Rail-mounted devices slide sideways unless something closes the row. This piece does so at the right-hand end, against the flat flank of a switch 46 mm high. The rail is the IEC 60715 hat: 35 mm over its lips, which are 1 mm thick, with the trough's floor 6.5 mm behind their front face. It must go on from the front once the devices are in place, be locked and released with a screwdriver, and withstand a sideways push of up to 80 N. Live terminals are near. The box maker needs 20,000 a year.

One fixed hook and one sprung hook let it clip on from the front. The sprung leg has to give about 1 mm to pass the lip. At 2.5 mm thick and 14 mm long, that strains it by 3 × 2.5 × 1 / (2 × 14²) = 1.9 %. PA6 V0 takes this and insulates, so the piece is injection moulded in it. A slot beside the leg frees it, and a toe below takes the screwdriver.

The clip alone would slide. A 2.9 mm screw through the body presses on the trough's floor and pulls both hooks against the lips. With friction of 0.15 at screw and hooks, 80 N needs about 270 N of clamping. The thread has 8 mm of plastic to hold that, which is to be tested.

The body is 8 mm wide and 47 mm high, to back the switch's flank. It is drawn along the rail and cored from both sides to a 2 mm web.

The model, in CadQuery:

```python
"""End stop. Z runs along the rail, Y out from its face."""

import cadquery as cq

DRAFT = 1
FOOT_W, FOOT_MOUTH, FOOT_SLOT, FOOT_DEPTH = 35.4, 32.6, 1.2, 5
STOP_W, STOP_H, STOP_D = 8, 47, 22
STOP_SCREW_Y = 8
STOP_PILOT = 2.3
STOP_WELL_D = 6.2
STOP_GRIP = 8
LEG_T, LEG_L = 2.5, 12.5  # the stop's lower hook springs over the lip
WALL = 2

y, hook = FOOT_W / 2, FOOT_MOUTH / 2  # IEC 60715 foot, with a lead-in on both hooks
half = [(y, 0), (y, -FOOT_SLOT), (hook, -FOOT_SLOT), (hook, -FOOT_SLOT - 0.5), (y + 0.3, -FOOT_DEPTH)]
foot = half[::-1] + [(-u, v) for u, v in half]

shoulder = cq.Sketch().rect(18, 12).vertices().fillet(2)
side = (
    cq.Sketch()
    .push([(0, (STOP_D - FOOT_DEPTH) / 2)])
    .rect(STOP_H, STOP_D + FOOT_DEPTH)
    .reset()
    .vertices()
    .fillet(2)
    .reset()
    .push([(0, STOP_D)])
    .rect(4, 10, mode="s")  # marker slot
    .reset()
    .push([(-STOP_H / 2, STOP_D), (STOP_H / 2, STOP_D)])
    .face(shoulder, mode="s")
    .reset()
    .polygon(foot + foot[:1], mode="s")
    # slots free the sprung leg, and leave a toe for the screwdriver
    .push([(-y + 1.5 / 2, LEG_L / 2)])
    .rect(1.5, LEG_L, mode="s")
    .reset()
    .push([(-y - LEG_T - STOP_W / 2, LEG_L / 2 - 1)])
    .rect(STOP_W, LEG_L + 2, mode="s")
    .reset()
    .clean()
)
stop = cq.Workplane("XY").placeSketch(side).extrude(STOP_W / 2, taper=DRAFT)

# coring
top = STOP_D - WALL
for x0, x1 in [(-y + 3.5, STOP_SCREW_Y - 5), (STOP_SCREW_Y + 5, STOP_H / 2 - WALL)]:
    core = cq.Workplane("XY", origin=(x0, 2, 1)).box(x1 - x0, top - 2, STOP_W / 2, centered=False)
    marker_wall = (
        cq.Workplane("XY", origin=(0, STOP_D, 1))
        .rect(4 + 2 * WALL, 10 + 2 * WALL)
        .extrude(STOP_W / 2)
        .edges("|Z")
        .fillet(WALL)
    )
    shoulder_walls = (
        cq.Workplane("XY", origin=(0, STOP_D, 1))
        .rarray(STOP_H, 1, 2, 1)
        .rect(18 + 2 * WALL, 12 + 2 * WALL)
        .extrude(STOP_W / 2)
        .edges("|Z")
        .fillet(2 + WALL)
    )
    stop = stop.cut(core.cut(marker_wall).cut(shoulder_walls))

stop = stop.cut(
    cq.Workplane("XY", origin=((STOP_H + FOOT_W) / 4, 0, 1))
    .rect(1.6, FOOT_DEPTH + 1)
    .extrude(STOP_W / 2 - 1)
)
stop = stop.mirror("XY", union=True)

pilot = cq.Workplane("XZ", origin=(STOP_SCREW_Y, 0, 0)).circle(STOP_PILOT / 2).extrude(-2 * STOP_D)
well = (
    cq.Workplane("XZ", origin=(STOP_SCREW_Y, STOP_D, 0))
    .circle(STOP_WELL_D / 2)
    .extrude(STOP_D - STOP_GRIP, taper=DRAFT)
)

result = stop.cut(pilot).cut(well)
```
